- Permanently closes a slide-in drone battery, and keeps it from going in upside down.
- Datum: the case's rim plane, z up; y from the battery's front end, x from its centre line.
- Case: 32 x 71.5 mm, corners 1.6 mm, walls 1.1 mm, 17 mm deep.
- Pouch cell: its top is at z -1.9. It swells with age and must not be pressed.
- Circuit board: top face z -6, rear edge y 17.8; it needs holding down. Two charge lamps at (1.8, 14.9) must show through a 3 mm plug.
- USB socket: in an open notch of the +x wall, y 3.8 to 13.2; its top is at z -2.7.
- Latch: stands on the lid at x ±8, y 36 to 48. A finger presses its end onto the lid's rear edge with 15 N.
- Battery bay: 18.4 mm high, up to z 1.3; within x ±8.4 it rises to z 4.7.
- 200,000 a year.

The battery is never opened, so the lid is welded to the case ultrasonically. That calls for the case's own plastic, ABS, and a flat 1.0 mm plate that fits under the bay's 1.3 mm. Flat on flat, the plate and the rim would have nothing to start the melt, and the weld would be weak and uneven. So the plate's underside has an energy director: a 90° ridge, 0.3 mm high and 0.65 mm wide, with a tip of 0.05 mm, all round over the middle of the case's 1.1 mm wall. Its 0.105 mm² melt to a film of at most 0.1 mm over that wall, which leaves the plate 0.2 mm of room under the bay's top.

The plate leaves the cell its full 1.9 mm to swell. The latch's end lands where the case's wall supports the plate. Until it lands, the latch bends from its foot and loads the plate's middle: 15 N x 23 mm over the foot's 12 mm, and the 15 N itself, make at most 44 N at the foot's rear edge. There 12 mm of plate, with 7 mm free on either side of the latch, dips by about 0.3 mm, which stays clear of the cell until that has used up 1.6 mm of its room.

Two ribs, 1 mm wide and 2 mm high at x ±6, run in the raised middle of the bay. Upside down, the battery is 17 + 1 + 2 = 20 mm high and cannot enter the 18.4 mm opening. The ribs also locate the latch.

Underneath, two long tongues fit 0.1 mm inside the case's side walls and centre the lid across the case for welding. Two posts reach down 6 mm to hold the circuit board near its rear edge. A small block fills the notch above the USB socket. A 3.1 mm hole takes the plug over the charge lamps. Everything draws straight up or down.

The part in FreeCAD (millimetres):

```python
"""Battery lid. Shuts the cell in, and leaves it 1.9 mm to swell.

The origin is the drone's: the case's rim plane lies at z 42.5, and the battery's front end at y -23.
"""

import math
import FreeCAD as App
import Part
from FreeCAD import Vector

THIN = 1.0  # covers and ribs
DRAFT = 1.0
WINDOW_D = 3.0
PACK = dict(half=16, front=-23, back=48.5, top=43.5, wall=1.1)
LATCH = dict(root=25)  # a leaf over the closed lid
KEY = dict(x=6, wide=1.0, high=2)  # two ribs on the lid: they carry the latch, and keep a cartridge that is upside down out of the tail
CHARGE_WINDOW = (1.8, -8.1)  # over the charger's two lamps
PACK_BOARD = dict(back=-5.2, z=35.5, thick=1.0)
USB = dict(y=-14.5, wide=8.94, high=3.26)  # USB-C receptacle
WELD_RIDGE = dict(wide=0.65, high=0.3)  # energy director; its flanks lean by 45 degrees and leave a tip of 0.05


def tan(degrees):
    return math.tan(math.radians(degrees))


def both(*solids):
    return [*solids, *(s.mirror(Vector(0, 0, 0), Vector(1, 0, 0)) for s in solids)]


def block(x0, x1, y0, y1, z0, z1):
    return Part.makeBox(x1 - x0, y1 - y0, z1 - z0, Vector(x0, y0, z0))


LID_Z = PACK["top"] - THIN
USB_Z = PACK_BOARD["z"] + PACK_BOARD["thick"]


def pack_plan(depth, z):
    """The pack's outline at height z, moved inward by depth; its radii follow."""
    radius = 1.6
    x = PACK["half"] - radius
    y0, y1 = PACK["front"] + radius, PACK["back"] - radius
    corners = [(x, y0, 270), (x, y1, 0), (-x, y1, 90), (-x, y0, 180)]
    arcs = [Part.makeCircle(radius - depth, Vector(cx, cy, z), Vector(0, 0, 1), a, a + 90) for cx, cy, a in corners]
    edges = []
    for arc, following in zip(arcs, arcs[1:] + arcs[:1]):
        start = arc.valueAt(arc.LastParameter)
        end = following.valueAt(following.FirstParameter)
        edges += [arc, Part.LineSegment(start, end).toShape()]
    return Part.Wire(edges)


def key_ribs():
    half = KEY["wide"] / 2
    return both(block(KEY["x"] - half, KEY["x"] + half, PACK["front"] + 0.7, LATCH["root"] - THIN, PACK["top"], PACK["top"] + KEY["high"]))


def weld_ridge():
    """Starts the melt, all round over the middle of the case's wall."""
    middle, half, high = PACK["wall"] / 2, WELD_RIDGE["wide"] / 2, WELD_RIDGE["high"]
    tip = LID_Z - high
    outer = Part.makeLoft([pack_plan(middle - half, LID_Z), pack_plan(middle - half + high, tip)], True, True)
    inner = Part.makeLoft([pack_plan(middle + half, LID_Z), pack_plan(middle + half - high, tip)], True, True)
    return outer.cut(inner)


p, b = PACK, PACK_BOARD
lid = Part.Face(pack_plan(0, LID_Z)).extrude(Vector(0, 0, THIN))
lid = lid.makeChamfer(0.3, [e for e in lid.Edges if e.CenterOfMass.z > p["top"] - 0.01])

parts = key_ribs()
parts.append(weld_ridge())
parts += both(block(p["half"] - p["wall"] - 1.1, p["half"] - p["wall"] - 0.1, -5, 44, LID_Z - 1.2, LID_Z))  # tongues that locate the weld
parts.append(block(p["half"] - THIN, p["half"] - 0.1, USB["y"] - USB["wide"] / 2, USB["y"] + USB["wide"] / 2, USB_Z + USB["high"] + 0.2, LID_Z))
for x, y in ((13, b["back"] - 1), (-5, b["back"] - 1)):  # hold the board down
    length = LID_Z - USB_Z
    parts.append(Part.makeCone(0.8, 0.8 + length * tan(DRAFT), length, Vector(x, y, USB_Z)))
lid = lid.multiFuse(parts).removeSplitter()

lid = lid.cut(Part.makeCylinder((WINDOW_D + 0.1) / 2, THIN, Vector(*CHARGE_WINDOW, LID_Z)))

result = lid
Part.show(result)
```
